- Passes a servo motor's torque to the first wheel of a robot's base swing drive.
- Datum: the motor's mounting face, heights along its shaft.
- Motor: 19 mm shaft ending at 35 mm, with an M5 thread in its end. Its key is 6 mm wide, runs from 8.5 to 23.5 mm and stands 2.4 mm proud. The motor's spigot ends at 6 mm.
- Wheel: 120 teeth, module 1.25, 20°, no profile shift, face from 27 to 39 mm, axis 92.5 mm away.
- Room: a 46 mm bore, 48 mm deep, through which the motor is fitted with this part on it.
- Load: 11 N·m peak, both ways, up to 3,500 rpm, in grease. Play in the mesh: 0.06 mm.
- 1,000 a year.

The centres fix the tooth count: 2×92.5/1.25 = 148, less 120, leaves 28. The tip diameter is 37.5 mm, which passes the 46 mm bore.

The teeth run from 26 to 40 mm, so they overlap the wheel by 1 mm on each side. They carry 11/0.0175 = 630 N in both directions, so the part is case-hardening steel, turned, hobbed and hardened, with the bore ground.

The sleeve is 30 mm across, just under the 31.9 mm root circle, so the hob runs out over it and no neck is needed. The key slot goes right through the sleeve's wall and stops at 25 mm, 1 mm short of the teeth. The key's flank bears about 54 MPa.

The 19 mm bore ends at 35 mm, on the shaft's end. One M5 screw through the 5 mm end wall draws the pinion tight against it.

The model, in CadQuery:

```python
"""J1 pinion."""

import math
import cadquery as cq

LEAD = 0.5  # lead-in chamfer of seats and shaft ends
BACKLASH = 0.06
PINION_START = 7
TABLE_TOP = 288
J1_WHEEL_Z = 249
J1_WHEEL_WIDTH = 12

# motor shaft
shaft, reach, key = 19, 35, 6
screw_hole = 5.5

# gear
module, teeth, width = 1.25, 28, 14
tip = module * (teeth / 2 + 1)
root = tip - 2.25 * module

sleeve = round(1.6 * shaft)
teeth_from = TABLE_TOP - J1_WHEEL_Z - J1_WHEEL_WIDTH - 1
end = teeth_from + width


def polar(radius, angle):
    return radius * math.cos(math.radians(angle)), radius * math.sin(math.radians(angle))


def flank():
    """(radius, half angle) at the foot, middle and crest of one involute flank of 20 degrees."""
    pressure = math.radians(20)
    pitch = module * teeth / 2
    base = pitch * math.cos(pressure)
    half = (module * math.pi / 2 - BACKLASH / 2) / (2 * pitch) + math.tan(pressure) - pressure
    low = max(base, root)
    points = []
    for f in (0, 0.4, 1):
        r = low + (tip - low) * f
        a = math.acos(base / r)
        points.append((r, math.degrees(half - math.tan(a) + a)))
    return points


def tooth_gaps():
    """What the hob takes off the rim, with a tooth left on +X."""
    (low, foot), (middle, waist), (_, crest) = flank()
    step = 360 / teeth
    outline = (
        cq.Workplane("XY", origin=(0, 0, teeth_from))
        .circle(tip + 2)
        .moveTo(*polar(root, -foot))
    )
    for k in range(teeth):
        a = k * step
        outline = (
            outline.lineTo(*polar(low, a - foot))
            .threePointArc(polar(middle, a - waist), polar(tip, a - crest))
            .threePointArc(polar(tip, a), polar(tip, a + crest))
            .threePointArc(polar(middle, a + waist), polar(low, a + foot))
            .lineTo(*polar(root, a + foot))
            .threePointArc(polar(root, a + step / 2), polar(root, a + step - foot))
        )
    return outline.close().extrude(width)


# The turned blank, with its rim left 1 mm over the tip radius
blank = (
    cq.Workplane("XZ")
    .polyline(
        [
            (sleeve / 2 - LEAD, PINION_START),
            (sleeve / 2, PINION_START + LEAD),
            (sleeve / 2, teeth_from),
            (tip + 1, teeth_from),
            (tip + 1, end - LEAD),
            (tip - LEAD, end),
            (screw_hole / 2 + LEAD, end),
            (screw_hole / 2, end - LEAD),
            (screw_hole / 2, reach),
            (shaft / 2, reach),
            (shaft / 2, PINION_START + LEAD),
            (shaft / 2 + LEAD, PINION_START),
        ]
    )
    .close()
    .revolve(360, (0, 0, 0), (0, 1, 0))
)

# The key slot goes through the sleeve's wall on +X
key_slot = (
    cq.Workplane("YZ", origin=(shaft / 2 - 1, 0, PINION_START))
    .slot2D(6 * key, key, 90)
    .extrude(sleeve / 2)
)

result = blank.cut(tooth_gaps()).cut(key_slot)
```
